We need the supports that carry a reception robot's upper deck above its chassis plate. Heights are from the floor. The chassis plate is 4 mm thick with its top at 74 mm; the deck is 6 mm thick with its underside at 192 mm. Both have 9 mm holes at x = ±95, y = ±80 mm, one support at each. The battery's sides stand at x = ±75 mm.

Everything above the deck rests on these four. The worst case is a 100 N sideways push 704 mm above the floor, which gives 63 N m at the chassis plate. That is 166 N of push or pull in each support, with 25 N across it. The deck must come off again for service. Dry indoor use; 800 a year.

The gap between the plates fixes the length at 118 mm. The loads are small: 25 N across a post held at both ends bends it by 1.5 N m, and with the 166 N pull the stress stays under 3 MPa. Aluminium 6061 bar is ample and keeps weight down.

The diameter comes from the seat instead. A 20 mm bar with 0.5 mm chamfers leaves a ring 5 mm wide round the 9 mm hole, so a tightened screw pulls the pillar square to the plate. It also stays 10 mm clear of the battery.

Each end is faced and tapped M8, 16 mm deep, with the drill running on below the thread. An M8 × 16 screw then engages 12 mm through the chassis plate and 10 mm through the deck. Both ends are alike, so the pillar cannot go in the wrong way up. The bar's outside needs no turning.

CAD program (build123d, mm):

```python
"""Deck pillar, upright on its own axis. Its foot is at z = 0, which is the chassis plate's top, 74 mm above the ground; FLOOR is the height of that top."""

from build123d import *

PITCH = {2.5: 0.45, 3: 0.5, 4: 0.7, 5: 0.8, 6: 1, 8: 1.25}
EDGE = 0.5
CHASSIS_Z = 70
CHASSIS_T = 4
FLOOR = CHASSIS_Z + CHASSIS_T
PILLAR_D = 20
DECK_Z = 192
Z = Vector(0, 0, 1)


def rods(d, starts, way, length, mode=Mode.ADD):
    add([Solid.make_cylinder(d / 2, length, Plane(p, z_dir=way)) for p in starts], mode=mode)


def bores(d, starts, way, depth):
    rods(d, starts, way, depth, Mode.SUBTRACT)


def tapped_holes(d, starts, way, depth):
    """Blind threads, drilled three pitches deeper."""
    bores(d, starts, way, depth)
    bores(round(d - PITCH[d], 1), starts, way, depth + 3 * PITCH[d])


def stepped(steps, inside=False, edge=EDGE):
    """The outline (radius, z) of diameters that follow each other, given as (d, from, to), with its outer corners broken."""
    way, points = 1 if inside else -1, []
    for k, (d, z0, z1) in enumerate(steps):
        r, ends = d / 2, []
        for z, other, inward in ((z0, steps[k - 1] if k else None, 1), (z1, steps[k + 1] if k + 1 < len(steps) else None, -1)):
            proud = other is None or way * (other[0] - d) > 3 * edge
            ends.append([(r + way * edge, z), (r, z + inward * edge)][::inward] if proud else [(r, z)])
        points += ends[0] + ends[1]
    return points


def turned(outside, inside=None, edge=EDGE):
    back = stepped(inside, True, edge)[::-1] if inside else [(0, outside[-1][2]), (0, outside[0][1])]
    with BuildSketch(Plane.XZ) as half:
        Polygon(*stepped(outside, edge=edge), *back, align=None)
    revolve(half.sketch, Axis.Z)


PILLAR_STEPS = [(PILLAR_D, 0, DECK_Z - FLOOR)]
END_THREAD = {6: 12, 8: 16}
steps = PILLAR_STEPS
thread = 8

with BuildPart() as part:
    turned(steps)
    tapped_holes(thread, [(0, 0, 0)], Z, END_THREAD[thread])
    tapped_holes(thread, [(0, 0, steps[-1][2])], -Z, END_THREAD[thread])

result = part.part
```
